A rolling toy rests at the back on one small free wheel. Please design the arm that carries it from the rear cross beam; 40,000 a year.

Datum: a pin axis at the rear beam's grid plane, on the arm's centre plane.
- Two pins stand out backward from the beam, which is 9.8 mm high, one at the datum and one 10 mm to the side away from the wheel. Each is 7.75 mm and wants a 7.6 mm hole with an 8.4 mm mouth. The mouth takes the pin's collar, 8.2 mm wide, which keeps the arm 0.2 mm off the beam. Its bead starts 4.0 mm from the plane and needs room to open; the tip is at 4.9 mm. Each holds about 30 N.
- The wheel's axle lies across, 30 mm behind and 10 mm below. It is 7.3 mm in diameter and turns in the arm. Its collar, 8.2 mm wide and 1 mm thick, sits on the side away from the wheel.
- The wheel is 22 mm across, and its near face is 5.1 mm from the centre plane.

The floor presses with about 1 N, and 5 N over a bump. A child snaps the arm on by hand.

On one pin the arm would swivel, so I use both. The main pin enters a foot 6.5 mm deep, with a window across it where the bead opens. The second goes through a thin ear, 3.8 mm thick, and its bead opens behind it.

Wheel load tries to tip the arm about the upper edge of the pins' collars, 4.1 mm above the pins' axes; the beads let go before the foot touches the beam. The pins then let go at about 2 × 30 × 4.1 / 30 = 8 N on the wheel, 1.6 times the bump load. The foot is made 10.6 mm high, a little taller than the beam, which leaves about 1.1 mm above and below the window. If someone leans on the tail, pins give before the arm breaks.

From the foot a beam slopes down at 22 degrees straight to the axle. It is 9.8 mm thick, which leaves 0.2 mm to the wheel. The axle turns directly in a 7.6 mm hole whose mouth takes the collar. A second hole sits 10 mm up the slope.

ABS, injection moulded on the middle plane, pocketed to a 1.4 mm web; slides form the two pin holes.

The model, in CadQuery:

```python
"""Tail arm. Snaps on the rear rod by its end and by an ear; the tail's axle turns in its last hole. The origin is the brief's datum; X runs backward, Y up and Z toward the wheel."""

from math import atan2, cos, degrees, radians, sin, tan
import cadquery as cq

PITCH = 10
GAP = 0.1                       # each face stands this far inside its grid line
BEAM = PITCH - 2 * GAP
HALF = BEAM / 2
BORE = 7.6
MOUTH, MOUTH_DEPTH = 8.4, 0.9   # counterbore that takes a pin's collar or bead; its floor is a cone of 45 degrees, and leads the pin in
SEAT = GAP + MOUTH_DEPTH        # from a grid line to the foot of that cone
CONE = (MOUTH - BORE) / 2
PLAY = 0.2                      # of keyed fits, and beside what turns
DRAFT = 0.6
SLOPE = tan(radians(DRAFT))
WEB_POCKET = [(-1.8, 3.8), (0, 1.9), (1.8, 3.8)]   # cored triangle between two holes; it leaves a full wall round it
WEB = 1.4                       # left between the pockets of the two faces
SHORT_LAND = 4
SOCKET_DEPTH = 5.1
BEAD_WINDOW = (1.2, 8.3)
TAIL_WHEEL = (3 * PITCH, -PITCH)    # from the rear rod's face
ARM_X, ARM_FOOT = -PITCH, 6.6       # the arm's place across the toy, from its middle, and the back of its foot
ARM_PINS = (ARM_X, ARM_X - PITCH)


def step(point, length, angle):
    return point[0] + length * cos(radians(angle)), point[1] + length * sin(radians(angle))


def bearing(a, b):
    return degrees(atan2(b[1] - a[1], b[0] - a[0]))


def turned(points):
    """A body of revolution about Z from (radius, z) points."""
    return cq.Workplane("XZ").polyline(points).close().revolve(360, (0, 0, 0), (0, 1, 0))


def rib(x, y, z0, z1):
    """A drafted block that grows from z0 to z1, up or down."""
    return (
        cq.Workplane("XY", origin=(sum(x) / 2, sum(y) / 2, z0))
        .rect(abs(x[1] - x[0]), abs(y[1] - y[0]))
        .extrude(z1 - z0, taper=DRAFT)
    )


def tapered(diameter, depth):
    """The radius of a hole, or of the pin that fits it, at a depth under the grid plane: both have the same draft."""
    return diameter / 2 - (depth - SEAT) * SLOPE


def pin_hole():
    """The kit's through hole, counterbored at both ends and drafted toward its middle."""
    half = [(0, HALF + 1), (tapered(MOUTH, GAP - 1), HALF + 1), (MOUTH / 2, HALF - MOUTH_DEPTH + CONE), (BORE / 2, HALF - MOUTH_DEPTH)]
    return turned([*half, (tapered(BORE, PITCH / 2), 0), *[(r, -z) for r, z in half[::-1]]])


def socket(depth=SOCKET_DEPTH):
    """The kit's blind hole, down from a grid plane at z = 0."""
    return turned([(0, 1), (tapered(MOUTH, -1), 1), (MOUTH / 2, CONE - SEAT), (BORE / 2, -SEAT), (tapered(BORE, depth), -depth), (0, -depth)])


def end_socket(point, way):
    """Where a socket opens in the edge of a flat piece, facing out; its X lies across the piece."""
    return cq.Plane(origin=point, xDir=(0, 0, 1), normal=way)


def snap_socket(land):
    """A socket with a window across its end, in which a pin's bead opens."""
    cut = socket(land)
    height, width = BEAD_WINDOW
    reach = PITCH / 2
    spread = 2 * reach * SLOPE
    for side in (1, -1):
        window = (
            cq.Workplane("YZ", origin=(0, 0, -land - height / 2))
            .rect(width, height)
            .workplane(offset=side * reach)
            .rect(width + spread, height + spread)
            .loft(ruled=True)
        )
        cut = cut.union(window)
    return cut


def web_pocket(a, b, side, turn):
    """A cored triangle between two neighbouring holes, on one face."""
    return (
        cq.Workplane("XY", origin=((a[0] + b[0]) / 2, (a[1] + b[1]) / 2, side * HALF))
        .transformed(rotate=(0, 0, bearing(a, b) + turn))
        .polyline(WEB_POCKET)
        .close()
        .extrude(-side * (HALF - WEB / 2), taper=DRAFT)
    )


ARM_SOCKETS = [end_socket((0, 0, x - ARM_X), (-1, 0, 0)) for x in ARM_PINS]

start, tall = ARM_FOOT - 1, HALF + 2 * PLAY
angle = bearing((start, 0), TAIL_WHEEL)
holes = [step(TAIL_WHEEL, -k * PITCH, angle) for k in range(2)]
root = [(start, side * HALF / cos(radians(angle))) for side in (1, -1)]
pocket_points = [
    (x, (x - start) * tan(radians(angle)) + side * 3.9)
    for x, side in ((ARM_FOOT + GAP, 1), (ARM_FOOT + GAP, -1), (16, -1), (18, 1))
]
pocket = (
    cq.Sketch()
    .polygon([*pocket_points, pocket_points[0]])
    .push([holes[-1]])
    .circle(HALF + GAP, mode="s")
    .reset()
)

arm = (
    cq.Workplane("XY")
    .moveTo(*root[0])
    .lineTo(*root[1])
    .lineTo(*step(TAIL_WHEEL, HALF, angle - 90))
    .threePointArc(step(TAIL_WHEEL, HALF, angle), step(TAIL_WHEEL, HALF, angle + 90))
    .close()
    .extrude(HALF, both=True, taper=DRAFT)
)
for side in (1, -1):
    arm = arm.union(rib((GAP, ARM_FOOT), (-tall, tall), 0, side * HALF))
arm = arm.union(rib((2 * GAP, SHORT_LAND), (GAP - tall, tall - GAP), -HALF, -PITCH - tall))
for x, y in holes:
    arm = arm.cut(pin_hole().translate((x, y, 0)))
for side in (1, -1):
    for turn in (0, 180):
        arm = arm.cut(web_pocket(*holes, side, turn))
    arm = arm.cut(
        cq.Workplane("XY", origin=(0, 0, side * HALF))
        .placeSketch(pocket)
        .extrude(-side * (HALF - WEB / 2), taper=DRAFT)
    )
for mouth, hole in zip(ARM_SOCKETS, (snap_socket(SHORT_LAND), socket())):
    arm = arm.cut(cq.Workplane(obj=hole.val().moved(mouth.location)))

result = arm
```
